Between a welding table's frame and the cell's side wall there is a long slot, open to the equipment below. Close it. Datum: x = 0 on the outer face of the table's side tube, y = 0 midway between the corner posts.
- The side tube is steel, 50 mm high, and runs the whole length.
- The wall's inner face is at x = 100; the wall must come off without disturbing this part.
- The posts' faces are at y = ±997.5; the posts are square tubes, their corners rounded to 10 mm.
- No gap over 5 mm, as sparks fall here.
- On one side of the cell, a 6 mm switch cable passes down at x = 25, 30 mm from the front post, in a bought grommet for a 22 mm hole, with a 17 mm bore.
- The same piece must serve left and right.
- 300 a year.

This is a flat strip and nothing more: 3 mm S235, laser-cut, 1,995 x 99 mm. It is welded along one edge to the table's side tube, because the wall has to stay removable. It stops 1 mm short of the wall and 4 mm short of each post, so it drops in without fitting and stays inside the 5 mm limit. Square corners would miss that limit by 2 mm, as they would stand up to 7 mm off the posts' rounded ones. So each corner of the strip runs out in a point, 3 to 4 mm long, that follows the rounding at the same 4 mm. Over these points the strip is as long as the posts stand apart, so it goes in between them with one end raised.

The cable needs one 22 mm hole at the front of one side. I cut two, at y = ±967.5 and 25 mm from the welded edge. The strip then serves either side of the cell whichever face is up, and one drawing covers both. The price is three holes in each cell that take no cable, and sparks would fall through them: each gets a bought steel blind plug for a 22 mm hole. In the used hole, the grommet with the 17 mm bore misses the limit too: beside the 6 mm cable, up to 11 mm of that bore stays open. So I ask the grommet's designer for one with a 6 mm bore for the same 22 mm hole, and the strip stays as it is. The model below is the strip alone, without the bought plugs and grommet.

CAD program (build123d, mm):

```python
"""Wall sill."""

import functools
from build123d import *

ADD = Mode.ADD
CUT = Mode.SUBTRACT
WAYS = {"+X": (1, 0, 0), "-X": (-1, 0, 0), "+Y": (0, 1, 0), "-Y": (0, -1, 0), "+Z": (0, 0, 1), "-Z": (0, 0, -1)}


def grid(us, vs):
    return [(u, v) for u in us for v in vs]


def both(size, centre=0):
    return (centre - size, centre + size)


def outline(*corners):
    """A face through corners (u, v) or (u, v, radius)."""
    if sum(a[0] * b[1] - a[1] * b[0] for a, b in zip(corners, corners[1:] + corners[:1])) < 0:
        corners = corners[::-1]
    with BuildSketch() as sketch:
        Polygon(*[c[:2] for c in corners], align=None)
        for corner in corners:
            if len(corner) > 2 and corner[2]:
                fillet(sketch.vertices().sort_by_distance((*corner[:2], 0))[0], corner[2])
    return sketch.sketch.face()


def rect(u0, u1, v0, v1, r=0):
    return outline((u0, v0, r), (u1, v0, r), (u1, v1, r), (u0, v1, r))


def disc(d, at=(0, 0)):
    return Face(Wire.make_circle(d / 2, Plane((*at, 0))))


def station(axis, at):
    """The plane across an axis; its u and v are the other two axes, in the order x, y, z."""
    return {"X": Plane.YZ.offset(at), "Y": Plane.XZ.offset(-at), "Z": Plane.XY.offset(at)}[axis]


def prism(axis, sketches, start, end, mode=ADD):
    sketches = sketches if isinstance(sketches, list) else [sketches]
    add([Solid.extrude(station(axis, start) * s, Vector(WAYS["+" + axis]) * (end - start)) for s in sketches], mode=mode)


def rod(axis, points, d, start, end, mode=ADD):
    prism(axis, [disc(d, p) for p in points], start, end, mode)


DEPTH = 2275
RAIL = 100
POST_FRONT = 70
POSTS_AT = (POST_FRONT + RAIL / 2, DEPTH - RAIL / 2 - 10)
DOWNWAY_Y = 200
SIDE_SPAN = POSTS_AT[1] - POSTS_AT[0]
SILL_T = 3
SILL_HOLE = 22
SILL_GAP = 4  # to the posts
POST_CORNER = 10


@functools.cache
def make_wall_sill():
    """Shuts the gap between table and side wall."""
    with BuildPart() as part:
        prism("Z", rect(0, RAIL - 1, *both((SIDE_SPAN - RAIL) / 2 + SILL_GAP)), 0, SILL_T)
        prism("Z", [rect(*both(RAIL / 2 + SILL_GAP, RAIL / 2), *both(RAIL / 2 + SILL_GAP, y), POST_CORNER + SILL_GAP) for y in both(SIDE_SPAN / 2)], 0, SILL_T, CUT)  # the ends follow the posts' rounded corners
        rod("Z", grid([25], both(sum(POSTS_AT) / 2 - DOWNWAY_Y)), SILL_HOLE, 0, SILL_T, CUT)  # one takes the switch cable; the other lets the strip serve either side
    return part.part


result = make_wall_sill()
```
